The carrying handle of a pool robot turns and slides on its flanks. This part guides one handle pivot, lets it lock in steps and passes its load on to the chassis.

Datum: x from the machine's middle; y and z from the centre of a window in the flank.
- Window 138 × 52 mm, corners R20, in a 2.5 mm shell. Its outside bulges from x 179.6 at the window's ends to x 182.5 at the middle, and leans in by 2° toward the top.
- Pivot stud 13.05 mm thick, reaching in to x 170.3. It travels 72 mm along y and locks every 18 mm.
- The handle's pad runs at x 177.1.
- A lock disc, 20 mm across, is sprung outward to x 174. Pressing moves it 4 mm inward and must free it.
- Chassis bosses for 3.5 mm screws at y ±28, z −72, with faces at x 165.5. A cover clamps from x 168.
- Between the bosses turns a drive pulley. Its screw head, 8 mm across, reaches x 168.1 at y 0, z −70. The robot's track runs below z −84.
- Lift: 100 N upward at the stud.
- Sun and pool water; no puddles.
- 40,000 a year.

Guide, lock and load path fit in one ASA moulding, which stands sun and shows in the flank.

A dish fills the window. Its floor lies from x 174 to 177 and has a slot 13.5 mm wide and 85.5 mm long. The round stud bears on the slot's straight edge, along a line 3 mm long. With about 2.3 GPa for the ASA and for the polycarbonate stud, the contact flattens to a width of 0.9 mm, so it presses with 100 / (0.9 × 3) = 37 MPa on average and 47 MPa at its middle. Such a line contact yields only at about 1.7 times the yield stress, some 75 MPa for ASA, so the edge holds.

Behind the floor a raised block carries five overlapping round notches, 20.5 mm wide and 3 mm deep. The disc's 4 mm of travel clears them by 1 mm.

A flange laps 5 mm behind the shell all round and is welded to it. The lift doesn't rely on that weld: a tab, 72 mm wide and 2.5 mm thick (2.3 mm across its slope), slopes down to the chassis screws and is clamped under the cover. The stud pulls 8.8 mm outside the clamped end, where a section of about 57 × 2.5 mm is left beside the notch for the pulley's screw, so 100 × 8.8 / 59 mm³ = 15 MPa. That holds with the stud in the middle. At the slot's end it pulls 36 mm off the middle, so the near screw takes 100 × (36 + 28) / 56 = 114 N. Its half of the section then bends with up to 114 × 8.8 / 29.7 mm³ = 34 MPa, and the plain pull adds 1.6 MPa. That makes 36 MPa, where ASA yields at some 44 MPa. The tab holds, but with only a fifth to spare, so the first mouldings must be pulled there with 100 N, screwed down but not yet welded.

The tab's top edge runs 0.7 mm up into the dish's wall. Level with the window's lower edge, 1 mm further down, it would end 0.3 mm below that wall. This would leave a slit 72 mm long and up to 1.2 mm deep, for which the mould would need a blade 0.3 mm thick.

A 4 × 7 mm hole low in the dish drains it.

CAD program (CadQuery, mm):

```python
"""Handle track. The right one as fitted: the dished slot, the notches behind it and a tab that the side cover's screws clamp.
Here z counts from the ground; the window's centre lies at z 167.5."""

import math
import cadquery as cq

WALL = 2.5
DRAFT = 0.6  # degrees
CLEAR = 4.0
HULL_END = 200
CROWN, CROWN_R = (256, 230), 900
HALF_WIDTH, CREASE, SHOULDER = (181, 158), (210, 183), (32, 42)
BILGE, KEEL, BILGE_W = (112, 160), (78, 118), 45
FLANK_LEAN = 2
SKIRT_TOP = 134
COVER_SCREW_Y, COVER_SCREW_Z = 28, 95.5
PIVOT_Z = 167.5
SLOT_W = 13.5
WEEP, WEEP_Z = (4, 7), 146.5  # the dish drains through it
NOTCH_PITCH, NOTCHES = 18, 5
DISH, DISH_R, DISH_X, RAIL_X = (138, 52), 20, 177, 174
LOCK_D = 20
LOCK_T = 3
COVER_BOSS_X = 165.5
DRIVE_Z = 97.5


def tan(degrees):
    return math.tan(math.radians(degrees))


def oblong(w, h, r):
    """A rectangle about the origin with round corners."""
    return cq.Sketch().rect(w, h).vertices().fillet(r).reset()


def bar(w, h, a, b, at, r, draft=0.0):
    """A block or pocket along x, w by h at level a, which narrows by the draft toward level b."""
    base = cq.Workplane("YZ", origin=(a, *at))
    if not draft:
        return base.placeSketch(oblong(w, h, r)).extrude(b - a)
    less = abs(b - a) * tan(draft)
    end = oblong(w - 2 * less, h - 2 * less, r - less).moved(cq.Location((0, 0, b - a)))
    return base.placeSketch(oblong(w, h, r), end).loft(ruled=True)


def along(sizes, y):
    return sizes[0] + (sizes[1] - sizes[0]) * (y / HULL_END) ** 2


def frame(y, inset, crown, half, crease, shoulder, bilge, keel, bilge_w):
    """A section across the hull: crowned top, shoulders, leaning flanks, round bilges and a flat keel."""
    crown, half, keel, lean = crown - inset, half - inset, keel + inset, tan(FLANK_LEAN)
    x = half - shoulder + 0.6 * inset
    z, slope = crown - x * x / (2 * CROWN_R), x / CROWN_R
    knee = (z - crease - slope * (half - x)) / (1 - slope * lean)
    flank = lambda height: (half + lean * (crease - height), height)
    heel = (half - bilge_w + 0.6 * inset, keel)
    side = [[(x, z), flank(crease + knee), flank(crease)], [flank(crease), flank(bilge)], [flank(bilge), flank(keel), heel]]
    other = [[(-u, v) for u, v in reversed(curve)] for curve in reversed(side)]
    curves = [[(-x, z), (0, 2 * crown - z), (x, z)], *side, [heel, other[0][0]], *other]
    return cq.Wire.assembleEdges([cq.Edge.makeBezier([cq.Vector(u, y, v) for u, v in curve]) for curve in curves])


def hull(inset=0.0):
    """The whole body above the rollers, so far inside its skin."""
    end = HULL_END + 12 + inset
    sizes = lambda y: [along(s, y) for s in (CROWN, HALF_WIDTH, CREASE, SHOULDER, BILGE, KEEL)]
    return cq.Solid.makeLoft([frame(y, inset, *sizes(y), BILGE_W) for y in (-end, 0, end)])


# (x, z) down the tab's inner face; its top edge runs into the dish's wall, so that no slit is left between them
TAB = [(DISH_X + 0.2, PIVOT_Z - DISH[1] / 2 + 1), (DISH_X + 0.2, SKIRT_TOP), (COVER_BOSS_X, COVER_SCREW_Z + 10), (COVER_BOSS_X, COVER_SCREW_Z - 7)]


def dish(*sections):
    """The dish's outline lofted through sections, each given as (less, x)."""
    outlines = [
        oblong(DISH[0] - less, DISH[1] - less, DISH_R - less / 2).moved(cq.Location((0, 0, x)))
        for less, x in sections
    ]
    return cq.Workplane("YZ", origin=(0, 0, PIVOT_Z)).placeSketch(*outlines).loft(ruled=True)


travel, centre = (NOTCHES - 1) * NOTCH_PITCH, (0, PIVOT_Z)
flange = (
    bar(DISH[0] + 10, DISH[1] + 10, 170, 190, centre, DISH_R + 5)
    .intersect(hull(WALL))
    .cut(hull(2 * WALL))
)
tab = (
    cq.Workplane("XZ")
    .polyline([*TAB, *((x + WALL, z) for x, z in reversed(TAB))])
    .close()
    .extrude(40, both=True)
    .intersect(bar(2 * COVER_SCREW_Y + 16, 120, 160, 182, (0, TAB[-1][1] + 60), 6))
    .cut(bar(18, 40, 160, 182, (0, DRIVE_Z - 12), 8))
)
slot = cq.Workplane("YZ", origin=(165, *centre)).slot2D(travel + SLOT_W, SLOT_W).extrude(15)
screws = (
    cq.Workplane("YZ", origin=(160, 0, COVER_SCREW_Z))
    .pushPoints([(-COVER_SCREW_Y, 0), (COVER_SCREW_Y, 0)])
    .circle(CLEAR / 2)
    .extrude(10)
)

track = (
    dish((6, RAIL_X), (0.6, RAIL_X + 2.2), (0.9, 186))
    .intersect(hull(0.2))
    .union(flange)
    .union(tab)
    .union(bar(travel + LOCK_D + 5, LOCK_D + 5, RAIL_X + 1, RAIL_X - LOCK_T, centre, LOCK_D / 2 + 2, 2))
    .cut(dish((10.5, DISH_X), (2.5, 185)))
    .cut(slot)
)
for k in range(NOTCHES):
    notch = (
        cq.Workplane("YZ", origin=(165, k * NOTCH_PITCH - travel / 2, PIVOT_Z))
        .circle((LOCK_D + 0.5) / 2)
        .extrude(RAIL_X - 165)
    )
    track = track.cut(notch)
track = track.cut(screws).cut(bar(*WEEP, 186, 170, (0, WEEP_Z), 1, DRAFT))

result = track
```
